In a robot's shoulder joint, a strain wave gear turns the next link through this part. Take the floor of the link's recess as zero, with the gear on the plus side. The link has a recess of Ø114, 2 mm deep, twelve M5 threads on Ø100, a Ø4 dowel on the same circle that stands out 4 mm, and an open middle of Ø86. The gear's output ring is Ø110, has matching screw holes and sits at +5 mm; the M5 screws clamp ring and part together.

A cable tube with a Ø18.54 seat has to be held on the axis and turn with the link. A rotary seal, Ø32 outside and 4 mm wide, must keep the gear's grease from the tube. Torque is 137 N m rated and 300 N m at peak. With two joints per arm, 400 are needed a year.

The part has to centre three things on one axis: the link, the gear ring and the tube. Turning gives all the diameters, and 6061-T6 is strong enough because the screws clamp it flat between link and ring.

The rim of Ø113.95 fits the link's recess. Above the 5 mm plate it rises 2 mm more as a lip with a bore of Ø110.05, which takes the gear ring.

The tube needs a longer grip than the plate leaves beside the seal. A hub of Ø36 therefore hangs 5 mm into the link's open middle, so the Ø18.5 bore is 6 mm long and holds the tube by a press fit. The seal's pocket, Ø32 and 4 mm deep, lies right above it.

Torque passes by friction: twelve screws at 7 kN and 0.15 hold 630 N m on Ø100. The dowel hole is Ø4.1 and only sets the angle.

The part in FreeCAD (millimetres):

```python
"""Output flange 32."""

import math
import FreeCAD as App
import Part
from FreeCAD import Vector

SLIP = 0.05
LEAD_IN = 0.5  # chamfer of bores and spigots
CLEARANCE = {2.5: 2.9, 3: 3.4, 4: 4.5, 5: 5.5, 8: 9}
DOWEL_PLAY = 0.1
HUB_HEIGHT = 5
PILOT = 2
TUBE_LAND = 0.5

tube = (18, 15)
nose_seal = (32, 4)
dowel = 4
spline_d = 110
out_pcd = 100
out_m = 5
out_n = 12
flange_t = 5
flange_d = spline_d + 4


def polar(radius, degrees):
    return radius * math.cos(math.radians(degrees)), radius * math.sin(math.radians(degrees))


def circle_of(diameter, count, start=0):
    return [polar(diameter / 2, start + 360 * k / count) for k in range(count)]


def chamfered(corners):
    """Corners (radius, z), or (radius, z, chamfer), as the points of an outline."""
    points = []
    for before, corner, after in zip(corners[-1:] + corners[:-1], corners, corners[1:] + corners[:1]):
        if len(corner) == 2:
            points.append(corner)
            continue
        for other in (before, after):
            share = corner[2] / math.dist(corner[:2], other[:2])
            points.append(tuple(a + (b - a) * share for a, b in zip(corner[:2], other[:2])))
    return points


def profile(corners):
    """The half section of a round piece, to revolve about z."""
    points = [Vector(r, 0, z) for r, z in chamfered(corners)]
    return Part.Face(Part.makePolygon(points + points[:1]))


def rods(diameter, z0, z1, spots):
    """Cylinders from z0 to z1: holes."""
    return [Part.makeCylinder(diameter / 2, z1 - z0, Vector(x, y, z0)) for x, y in spots]


def output_flange_section():
    (seal, seal_width), bore, rim, pilot, top = nose_seal, (tube[0] + TUBE_LAND) / 2, (flange_d - SLIP) / 2, (spline_d + SLIP) / 2, flange_t + PILOT
    return [(bore, -HUB_HEIGHT, LEAD_IN), (seal / 2 + 2, -HUB_HEIGHT), (seal / 2 + 2, 0), (rim, 0, LEAD_IN), (rim, top), (pilot, top, LEAD_IN), (pilot, flange_t),
            (seal / 2, flange_t, LEAD_IN), (seal / 2, flange_t - seal_width), (bore, flange_t - seal_width)]


# The dowels stand at 0 degrees, between two screws.
out = circle_of(out_pcd, out_n, 180 / out_n)
out_dowel = circle_of(out_pcd, 1)

flange = profile(output_flange_section()).revolve(Vector(0, 0, 0), Vector(0, 0, 1), 360)
flange = flange.cut(rods(CLEARANCE[out_m], 0, flange_t, out) + rods(dowel + DOWEL_PLAY, 0, flange_t, out_dowel))

result = flange.removeSplitter()
Part.show(result)
```
